We bolt heavy brackets through the plastic rim of a floating hull, and the bolt's squeeze must not reach the plastic. Design the piece that carries it past.

Datum is the top of a steel ring. On it lie 1.2 mm of foam tape and a plastic flange of 4 mm (-0.05, +0.1), both with a 15 mm hole. An M8 bolt passes through the middle and a 9 mm hole in the ring, with a 16 mm washer, an eye bolt's 16 mm collar or a steel strap on top. Allow 10 kN of bolt tension. With heat the plastic slides up to 0.92 mm any way against the ring, and it must stay free to do so. The joint is splashed with fresh or brackish water. Fifty a year.

This is a plain ring in compression, turned and parted from 316 bar to suit the wet joint.

The length is what matters. Tape and flange make 5.2 mm, and the flange may come out 0.1 mm thick. At 5.4 mm the bush still stands 0.1 mm proud in the worst case, so the washer never pinches the plastic.

The outside is 13 mm, which leaves 1 mm all round in the 15 mm hole against 0.92 mm of sliding, but only if the bush sits in the middle. The bolt has 0.5 mm of play in the ring and the bush 0.5 mm on the bolt, which together could use up the whole 1 mm. So centre the bush in the plastic's hole with a sleeve of 13.05 mm bore and 14.95 mm outside, hold it to the ring with a drop of instant glue, and draw the sleeve out before the bolt goes in. The bore is 9 mm, for M8 with room to line up the holes below. The section left is π/4 x (13² - 9²) = 69 mm², so 10 kN gives 145 MPa, below the steel's 205 MPa yield.

The part in CadQuery (millimetres):

```python
"""Ear bush. Takes a corner bolt's squeeze off the hull's plastic, down to the flange ring."""

import cadquery as cq

CLEAR = {3: 3.4, 4: 4.5, 5: 5.5, 6: 6.6, 8: 9}  # clearance holes
FLANGE_T = 4  # the plastic flange, faced to size
TAPE_T = 1.2
BUSH_D, BUSH_PROUD = 13, 0.2  # the ear bushes stand just above the plastic
BUSH_L = TAPE_T + FLANGE_T + BUSH_PROUD
bore = CLEAR[8]
outside = BUSH_D
thickness = BUSH_L

ring = cq.Workplane("XY").circle(outside / 2).circle(bore / 2).extrude(thickness)

result = ring
```
